Each corner of a 120 g quadcopter stands on a pod that carries motor, gears and rotor. Origin: rotor axis at the floor; x outward, z up.

- Motor: 8.5 × 20 mm, axis at x = -11.3, lower face at z = 24.5. Its 4.1 mm pinion hangs below and enters with it from above.
- Bearings: two, 3 × 6 × 2 mm, at z = 23 to 25 and 39 to 41.
- Gear wheel: 19.6 mm across, z = 20.4 to 22.4, fitted from below.
- Arm: 3.5 mm square tube at z = 29, ending at x = -22. A 1.7 mm screw from below pins its lower wall at x = -26 and ends at z = 29.2. Two leads leave it and turn up.
- Cover: room 6.4 mm wide, z = 20 to 38, x = -16 to -33.3, with 4.4 mm bevels above and below at its inboard end. Its tab, at z = 44.7, keeps the motor from rising.
- Guard sleeve around the rotor axis, z = 27.5 to 39.7, outside 10.2 mm, bore 8.3 mm narrowing to 8.0, with 1.6 mm slots inboard to z = 37 and outboard to 31.2. It must not lift off.
- Lift 0.5 N, torque 6 mN m, hard landings.
- 40,000 a year.

Gear centres must hold, so motor seat and both bearing seats belong in one piece. PA6 is tough enough for the foot and springy enough for a snap hook.

A slim column carries the bearings at its ends. The lower one is pressed in from below against a shoulder, which takes the rotor's lift. The motor drops into a drafted cage onto a ledge, and three straight ribs, 8.41 mm across, grip it. A 5 mm hole in the ledge passes the pinion.

Around the wheel runs a ring with about 1 mm of room. It is drawn down into an open foot of three legs and a half hoop, through which the shaft is fitted.

Inboard, a tongue takes 11 mm of the arm and fills the cover. A well with a rounded floor turns the leads upward. The web between column and cage keys the guard, and a hook holds its sleeve down.

The mould parts at the ring's top. Two side slides form windows, tongue and hook; a third cores the arm's seat.

CAD program (FreeCAD, mm):

```python
"""Pod."""

from math import asin, cos, degrees, radians, sin, tan

import FreeCAD as App
import Part
from FreeCAD import Vector

WALL = 1.0
DRAFT = 0.8
LEAD_IN = 0.3
PRESS = 0.09  # interference of a moulded seat, across; a pin, lip, barb or shoulder backs each one
PLAY = 0.2  # between mouldings that slide together
CRUSH_RIB_H, CRUSH_RIB_LAND = 0.5, 0.2  # straight ribs in deep, drafted seats
FRAME_PILOT_D = 1.35
ROTOR_R = 115
ARM_SIDE, ARM_WALL, ARM_L = 3.5, 0.4, 78
ARM_Z, ARM_START = 29, 15
ARM_HOLE_IN = 4
ARM_BORE = ARM_SIDE - 2 * ARM_WALL
SOCKET, SOCKET_RIB_Y = ARM_SIDE + 0.1, 1.3
LEAD_HOLE, LEAD_BUSH = 2.3, 0.8  # a moulded bush at the arm's end keeps the leads off the sawn edge
MODULE = 0.3
PINION_TEETH, GEAR_TEETH = 11, 64
MOTOR_X = -(MODULE * (PINION_TEETH + GEAR_TEETH) / 2 + 0.05)
MOTOR_D = 8.5
BEARING_D = 6
BEARING_W = 2
RING_R, RING_TOP, RING_WALL = 12.5, 24.5, 1.35
DECK_Z = 23  # underside of spokes, motor ledge and column
SPOKE_W, GUSSET_TOP = 1.4, 31
COLUMN_D, COLUMN_TOP, COLUMN_BORE = 7.8, 41, 5.5
CAGE_R, CAGE_TOP, PINION_HOLE_D = 5.5, 39, 5
MOTOR_RIBS = (54, 180, -54)  # angles
CAGE_WINDOW_Z = 25.8
CAGE_WINDOWS = [(-15, -9.4, 36.5), (-8, -4.4, 34)]  # from x, to x, top
KEY_W, KEY_TOP = 1.1, 37
HOOK_T, HOOK_BARB, HOOK_NOSE = 1.8, 0.6, 1.5  # a spring hook on the gusset holds the guard down
FOOT_EDGE = [(-11, 19), (-6, 16.8), (-2.6, 11.5), (-0.4, 4)]  # inboard edge of the side legs
FOOT_TOE = (3, 0)
FOOT_WINDOW = [(-2.5, 20.3), (2, 10.5), (3.8, 2.2)]
FOOT_LEG_W = 4.2
TONGUE_X, TONGUE_NOSE_X, TONGUE_NOSE = (-15.6, -28.2), -33, 5.6
ARM_END = ARM_START + ARM_L - ROTOR_R
POD_SCREW_X = ARM_END - ARM_HOLE_IN
WELL_X, WELL_R, TONGUE_POCKET_W = -17.4, 2.8, 4  # well for the motor leads; its round floor turns them upward
COVER_MOUTH = -16
COVER_W = 8.4
COVER_H = 20
COVER_Z = ARM_Z - COVER_H / 2
COLLAR_D = 10.2
COLLAR_TOP = 39.7


def lean(height):
    """How far a drafted wall leans over that height."""
    return height * tan(radians(DRAFT))


def polar(r, angle):
    return r * cos(radians(angle)), r * sin(radians(angle))


def peg(d, z0, z1, at=(0, 0)):
    """A drafted round boss or cored hole, d across at z0, that narrows toward z1."""
    height = abs(z1 - z0)
    return Part.makeCone(d / 2, d / 2 - lean(height), height, Vector(*at, z0), Vector(0, 0, z1 - z0))


def slab(x, y, z0, z1):
    """A drafted block or pocket over the ranges x and y at z0, that narrows toward z1."""
    wires = []
    for z, inset in ((z0, 0), (z1, lean(abs(z1 - z0)))):
        xa, xb = x[0] + inset, x[1] - inset
        ya, yb = y[0] + inset, y[1] - inset
        wires.append(Part.makePolygon([Vector(xa, ya, z), Vector(xb, ya, z), Vector(xb, yb, z), Vector(xa, yb, z), Vector(xa, ya, z)]))
    return Part.makeLoft(wires, True, True)


def across(x, width, height, z=ARM_Z):
    """A rectangle across the arm at x."""
    y, h = width / 2, height / 2
    return Part.makePolygon([Vector(x, -y, z - h), Vector(x, y, z - h), Vector(x, y, z + h), Vector(x, -y, z + h), Vector(x, -y, z - h)])


def crush_ribs(places, length):
    """Wedge ribs: each has its crest at its place, widens along that place's x and runs along its z."""
    crest, foot = CRUSH_RIB_LAND / 2, CRUSH_RIB_LAND / 2 + CRUSH_RIB_H
    section = Part.makePolygon([Vector(0, crest, 0), Vector(0, -crest, 0), Vector(CRUSH_RIB_H, -foot, 0), Vector(CRUSH_RIB_H, foot, 0), Vector(0, crest, 0)])
    rib = Part.Face(section).extrude(Vector(0, 0, length))
    return [rib.transformed(place.toMatrix()) for place in places]


def rib_place(angle, x, y=0):
    """A place at x and y, turned about z by that angle."""
    turn = App.Placement(Vector(0, 0, 0), App.Rotation(Vector(0, 0, 1), angle))
    return turn * App.Placement(Vector(x, y, 0), App.Rotation())


def arm_socket(mouth, end):
    """The room for an arm: a drafted square seat with a lead-in. Its ribs stand in pairs above and below, so that the arm can't twist."""
    depth = end - mouth
    wide = SOCKET + 2 * lean(depth)
    room = Part.makeLoft([across(mouth, wide, wide), across(end, SOCKET, SOCKET)], True, True)
    # x of the ribs' plane runs along y, its y along z, and its normal along x
    plane = App.Placement(Vector(mouth + LEAD_IN, 0, ARM_Z), App.Rotation(Vector(1, 1, 1), 120))
    ribs = [plane * rib_place(angle, (ARM_SIDE - PRESS) / 2, y) for angle in (0, 90, 180, 270) for y in ((-SOCKET_RIB_Y, SOCKET_RIB_Y) if angle % 180 else (0,))]
    room = room.cut(crush_ribs(ribs, depth))
    wide += LEAD_IN
    length = (wide - ARM_SIDE) / 2 + 0.1
    lead_in = Part.makeLoft([across(mouth, wide, wide), across(mouth + length, wide - 2 * length, wide - 2 * length)], True, True)
    return room.fuse(lead_in).removeSplitter()


def ribbed_seat(d, mouth, floor, ribs, at=(0, 0)):
    """The room of a deep round seat along z: drafted, for a piece d across, with crush ribs at these angles, and a lead-in."""
    depth = abs(floor - mouth)
    wide = d + 0.1 + 2 * lean(depth)
    room = peg(wide, 0, depth)
    room = room.cut(crush_ribs([rib_place(angle, (d - PRESS) / 2) for angle in ribs], depth))
    room = room.fuse(Part.makeCone(wide / 2 + 0.05, d / 2 - 0.1, 2 * LEAD_IN)).removeSplitter()
    place = App.Placement(Vector(*at, mouth), App.Rotation(Vector(1, 0, 0), 0 if floor > mouth else 180))
    return room.transformed(place.toMatrix())


def seat(d, mouth, floor, at=(0, 0)):
    """The room of a round seat along z, with a lead-in at its mouth."""
    base, along = Vector(*at, mouth), Vector(0, 0, floor - mouth)
    room = Part.makeCylinder(d / 2, abs(floor - mouth), base, along)
    return room.fuse(Part.makeCone(d / 2 + LEAD_IN / 2, d / 2, LEAD_IN, base, along)).removeSplitter()


def pilot(mouth, floor, at, size=FRAME_PILOT_D):
    """The cored hole for a thread-forming screw: drafted, at the pilot's size halfway down, with a lead-in."""
    d = size + lean(abs(floor - mouth))
    lead_in = Part.makeCone(d / 2 + LEAD_IN / 2, d / 2 - 0.1, 2 * LEAD_IN, Vector(*at, mouth), Vector(0, 0, floor - mouth))
    return peg(d, mouth, floor, at).fuse(lead_in).removeSplitter()


def teardrop(inset, z):
    """The plan of the gear ring: round about the rotor, drawn out to the motor."""
    big, small = RING_R - inset, CAGE_R - inset
    turn = 90 + degrees(asin((RING_R - CAGE_R) / -MOTOR_X))
    a = Vector(*polar(big, turn), z)
    b = Vector(*polar(small, turn), z) + Vector(MOTOR_X, 0, 0)
    a2, b2 = Vector(a.x, -a.y, z), Vector(b.x, -b.y, z)
    return Part.Wire([Part.Arc(a2, Vector(big, 0, z), a).toShape(), Part.LineSegment(a, b).toShape(),
                      Part.Arc(b, Vector(MOTOR_X - small, 0, z), b2).toShape(), Part.LineSegment(b2, a2).toShape()])


def gear_room():
    """Inside the ring and the foot, open downward."""
    return Part.makeLoft([teardrop(RING_WALL, 0), teardrop(RING_WALL + lean(RING_TOP), RING_TOP)], True, True)


def motor_room():
    return ribbed_seat(MOTOR_D, CAGE_TOP, RING_TOP, MOTOR_RIBS, (MOTOR_X, 0))


def foot_room():
    """What the side legs leave free, inboard of their edge."""
    y = -2 * RING_R
    points = [Vector(x, y, z) for x, z in FOOT_EDGE]
    tangent = Vector(0.2, 0, -1).normalize()
    edge = Part.BSplineCurve()
    edge.interpolate(Points=points, InitialTangent=Vector(1, 0, 0), FinalTangent=tangent)
    # An arc goes on from the edge, tangent to it, to the toe
    start, toe = points[-1], Vector(FOOT_TOE[0], y, FOOT_TOE[1])
    chord = toe - start
    along = chord * (1 / chord.Length)
    halfway = tangent + along
    middle = start + halfway * (chord.Length / 2 / halfway.dot(along))
    rest = Part.makePolygon([toe, Vector(FOOT_TOE[0], y, -1), Vector(-2 * RING_R, y, -1), Vector(-2 * RING_R, y, FOOT_EDGE[0][1]), points[0]])
    profile = Part.Wire([edge.toShape(), Part.Arc(start, middle, toe).toShape()] + rest.Edges)
    return Part.Face(profile).extrude(Vector(0, 4 * RING_R, 0))


def foot_window(side):
    """A window between the foot's legs, on that side of the front leg."""
    top, middle, low = [Vector(x, side * FOOT_LEG_W / 2, z) for x, z in FOOT_WINDOW]
    rest = Part.makePolygon([low, Vector(2 * RING_R, low.y, low.z), Vector(2 * RING_R, top.y, top.z), top])
    profile = Part.Wire([Part.Arc(top, middle, low).toShape()] + rest.Edges)
    window = Part.Face(profile).extrude(Vector(0, side * 2 * RING_R, 0))
    corners = [e for e in window.Edges if e.BoundBox.YLength > RING_R and e.CenterOfMass.x < RING_R]
    return window.makeFillet(1.5, corners)


def cage_windows():
    """The windows through the motor cage, from side to side."""
    windows = []
    for x0, x1, top in CAGE_WINDOWS:
        window = Part.makeBox(x1 - x0, 2 * (CAGE_R + 1), top - CAGE_WINDOW_Z, Vector(x0, -CAGE_R - 1, CAGE_WINDOW_Z))
        windows.append(window.makeFillet(0.5, [e for e in window.Edges if e.BoundBox.YLength > CAGE_R]))
    return windows


def tongue_pockets():
    """Above the socket, the well that the motor leads climb, and below the socket."""
    half = TONGUE_POCKET_W / 2
    floor = ARM_Z - SOCKET / 2
    well = slab((ARM_END + LEAD_BUSH, WELL_X - 0.2), (0.3 - half, half - 0.3), ARM_Z + TONGUE_NOSE / 2, floor)
    floor_edges = [e for e in well.Edges if e.BoundBox.ZMax < floor + 0.1]
    return [slab((TONGUE_X[1] + WALL, WELL_X), (-half, half), CAGE_TOP, ARM_Z + TONGUE_NOSE / 2),
            well.makeFillet(WELL_R, [max(floor_edges, key=lambda e: e.CenterOfMass.x)]),
            slab((POD_SCREW_X + 2, WELL_X), (-half, half), COVER_Z, ARM_Z - TONGUE_NOSE / 2)]


def lead_funnel():
    """From the arm's bore into the well, without a step for a lead's end to catch on."""
    return Part.makeLoft([across(ARM_END, ARM_BORE, ARM_BORE), across(ARM_END + LEAD_BUSH + 0.1, LEAD_HOLE, LEAD_HOLE)], True, True)


motor = (MOTOR_X, 0)

# Gear ring, drawn down into a foot of three legs and a hoop
pod = Part.makeLoft([teardrop(0, RING_TOP), teardrop(lean(RING_TOP), 0)], True, True)
pod = pod.cut(gear_room())
pod = pod.cut(foot_room())
for side in (1, -1):
    pod = pod.cut(foot_window(side))

# Bearing column on its spokes and gusset
column_r = COLUMN_D / 2 + lean(COLUMN_TOP - RING_TOP)
column = peg(2 * column_r, RING_TOP, COLUMN_TOP)
deck_t = RING_TOP - DECK_Z
spoke_l = 2 * RING_R - RING_WALL
deck = Part.makeCylinder(column_r, deck_t, Vector(0, 0, DECK_Z)).multiFuse([
    Part.makeBox(SPOKE_W, spoke_l, deck_t, Vector(-SPOKE_W / 2, -spoke_l / 2, DECK_Z)),
    Part.makeBox(spoke_l, SPOKE_W, deck_t, Vector(-spoke_l / 2, -SPOKE_W / 2, DECK_Z)),
    Part.makeCylinder(CAGE_R - 0.4, deck_t, Vector(*motor, DECK_Z)),
]).removeSplitter()
gusset = slab((0, RING_R - 1), (-SPOKE_W / 2, SPOKE_W / 2), RING_TOP, COLUMN_TOP)
above = Part.makeCylinder(2 * RING_R, 2 * RING_R, Vector(RING_R - 1.1, 0, RING_TOP), Vector(GUSSET_TOP - RING_TOP, 0, RING_R - 1 - COLUMN_D / 2))
gusset = gusset.cut(above)
pod = pod.fuse(deck).removeSplitter()
pod = pod.fuse(column).removeSplitter()
pod = pod.fuse(gusset).removeSplitter()

# Hook over the guard's collar
x, z = COLLAR_D / 2 + 0.05, COLLAR_TOP + 0.1
outline = [(x, RING_TOP), (x + HOOK_T, RING_TOP), (x + HOOK_T, z + HOOK_NOSE), (x + 0.3, z + HOOK_NOSE), (x - HOOK_BARB, z + 0.3), (x - HOOK_BARB, z), (x, z), (x, RING_TOP)]
hook = Part.Face(Part.makePolygon([Vector(px, -SPOKE_W / 2, pz) for px, pz in outline])).extrude(Vector(0, SPOKE_W, 0))
pod = pod.fuse(hook).removeSplitter()

# Motor cage, and the web to the column that keys the guard
pod = pod.fuse(peg(2 * CAGE_R, RING_TOP, CAGE_TOP, motor)).removeSplitter()
web = KEY_W / 2 + lean(KEY_TOP - RING_TOP)
pod = pod.fuse(slab((MOTOR_X, 0), (-web, web), RING_TOP, KEY_TOP)).removeSplitter()
for window in cage_windows():
    pod = pod.cut(window)

# Tongue that takes the arm and carries the cover
width = COVER_W - 2 * WALL - PLAY
height = COVER_H - 2 * WALL - PLAY + 2 * lean(TONGUE_X[0] - COVER_MOUTH)
narrowing = 2 * lean(TONGUE_X[0] - TONGUE_X[1])
tongue = Part.makeLoft([across(TONGUE_X[0], width, height, ARM_Z - PLAY / 2),
                        across(TONGUE_X[1], width - narrowing, height - narrowing, ARM_Z - PLAY / 2)], True, True)
nose = Part.makeBox(TONGUE_X[1] - TONGUE_NOSE_X, TONGUE_NOSE - 0.1, TONGUE_NOSE,
                    Vector(TONGUE_NOSE_X, -(TONGUE_NOSE - 0.1) / 2, ARM_Z - TONGUE_NOSE / 2))
pod = pod.fuse(tongue).removeSplitter()
pod = pod.fuse(nose).removeSplitter()
for pocket in tongue_pockets():
    pod = pod.cut(pocket)
pod = pod.cut(arm_socket(TONGUE_NOSE_X, ARM_END))
pod = pod.cut(lead_funnel())
pod = pod.cut(pilot(COVER_Z + WALL, ARM_Z, (POD_SCREW_X, 0)))

# Seats of the motor (8520) and the bearings (MR63)
pod = pod.cut(motor_room())
pod = pod.cut(peg(PINION_HOLE_D, RING_TOP, DECK_Z, motor))
pod = pod.cut(peg(COLUMN_BORE, COLUMN_TOP, DECK_Z + BEARING_W))
pod = pod.cut(seat(BEARING_D - PRESS, COLUMN_TOP, COLUMN_TOP - BEARING_W))
pod = pod.cut(seat(BEARING_D - PRESS, DECK_Z, DECK_Z + BEARING_W))

result = pod.removeSplitter()
Part.show(result)
```
